A slim robot forearm has a recessed cheek full of plugs and cables, and it needs a cover that lies flush with the rest of the forearm.

Distances run back from the pitch axis, and heights from the cheek's face. The cheek is 52 mm high, with parallel edges and a round end of radius 26 about the axis. It ends 110 mm back, at a step where the forearm's full body begins. That body stands 10 mm above the cheek and has edges rounded by 8 mm. Cables and plugs stand up to 8 mm high; the cables come up through a window in the cheek. M3 threads lie on the centre line, 29 and 104.5 mm back.

Technicians must be able to get it off with a small blade, as a flush cover gives them nothing to grip. Make it for 150 arms a year, for indoor use.

Flush means 10 mm high, and the cables take 8 of that, so the wall can be only 1.5 mm. That leaves 8.5 mm inside. Sintered PA12 gives such a wall without a mould.

The cover runs from the round end to 0.5 mm short of the step, 135.5 mm in all. It is open there, because the face of the step closes that end. The outer edge is rounded by 8 mm to match the body.

Two hollow posts of 9 mm diameter stand on the centre line over the threads. Each has a 2 mm floor for an M3 screw, and a cap over the hole. In the rim of the round end is a notch 4 mm wide, where a blade can lever the cover off.

The part in CadQuery (millimetres):

```python
"""Wrist cable cover: the mirror image of the belt cover on the forearm's other cheek.

The pitch axis runs along y at x = 270, and distances back from it run toward -x.
In the result the cheek's face is at y = -24, and heights from it run toward -y.
"""

import cadquery as cq

CLEAR = {2: 2.4, 2.5: 2.9, 3: 3.4, 4: 4.5, 5: 5.5, 6: 6.6, 8: 9}
COUNTERBORE = {2: 4.3, 2.5: 5, 3: 6, 4: 8}
POST_D = 9
POST_FLOOR = 2
POST_ROOT = (12, 3.5)
CAP_HEAD_D, CAP_SUNK, PRY_NOTCH = 7.4, 0.9, (2.5, 5, 0.5)  # the notch lets a blade under a cap's head

FOREARM = 270
FORE_STEP = 160
FORE_HIGH = 26
FORE_HALF = 34
FORE_EDGE = 8
FORE_OUT = 24
THIN_WALL = 1.5
RIM_NOTCH, RIM_NOTCH_ANGLE = (4, 4), 50  # to lever the wrist's covers off
FORE_COVER_AT = [(165.5, 0), (241, 0)]

CROWN = FORE_HALF - FORE_OUT
PADDLE_LINE = (FORE_STEP - 10, FOREARM)

cheek = cq.Workplane("XZ", origin=(0, -FORE_OUT, 0))


def paddle(inset=0):
    """The forearm's rounded outline, raised from the cheek, with its outer edge rounded."""
    start, end = PADDLE_LINE
    width = 2 * (FORE_HIGH - inset)
    return (
        cheek.center((start + end) / 2, 0)
        .slot2D(end - start + width, width)
        .extrude(CROWN - inset)
        .faces("<Y").edges().fillet(FORE_EDGE - inset)
    )


def posts(d, low, high):
    """Round posts at the cover's screws, between two heights from the cheek."""
    return cheek.workplane(offset=low).pushPoints(FORE_COVER_AT).circle(d / 2).extrude(high - low)


skin = paddle().intersect(
    cq.Workplane(origin=(FORE_STEP + 0.5, 0, 0)).box(200, 100, 100, centered=(False, True, True))
)
cover = skin.cut(paddle(THIN_WALL))

# Hollow posts from the cover's skin down to the faces that it is screwed to, each with a seat and a pry notch for its cap.
cover = cover.union(posts(POST_D, 0, CROWN))
cover = cover.union(posts(POST_ROOT[0], CROWN - POST_ROOT[1], CROWN).intersect(skin))

cap = CROWN - CAP_SUNK
pry_notches = (
    cheek.workplane(offset=cap - PRY_NOTCH[2])
    .pushPoints([(x, z - PRY_NOTCH[1] / 2) for x, z in FORE_COVER_AT])
    .rect(*PRY_NOTCH[:2])
    .extrude(20)
)
cover = (
    cover.cut(posts(CLEAR[3], -1, POST_FLOOR + 1))
    .cut(posts(COUNTERBORE[3], POST_FLOOR, CROWN + 1))
    .cut(posts(CAP_HEAD_D + 0.2, cap, CROWN + 1))
    .cut(pry_notches)
)

rim_notch = (
    cheek.transformed(offset=(FOREARM, 0, 0), rotate=(0, 0, RIM_NOTCH_ANGLE))
    .center(FORE_HIGH, 0)
    .box(4 * THIN_WALL, RIM_NOTCH[1], RIM_NOTCH[0])
)

result = cover.cut(rim_notch)
```
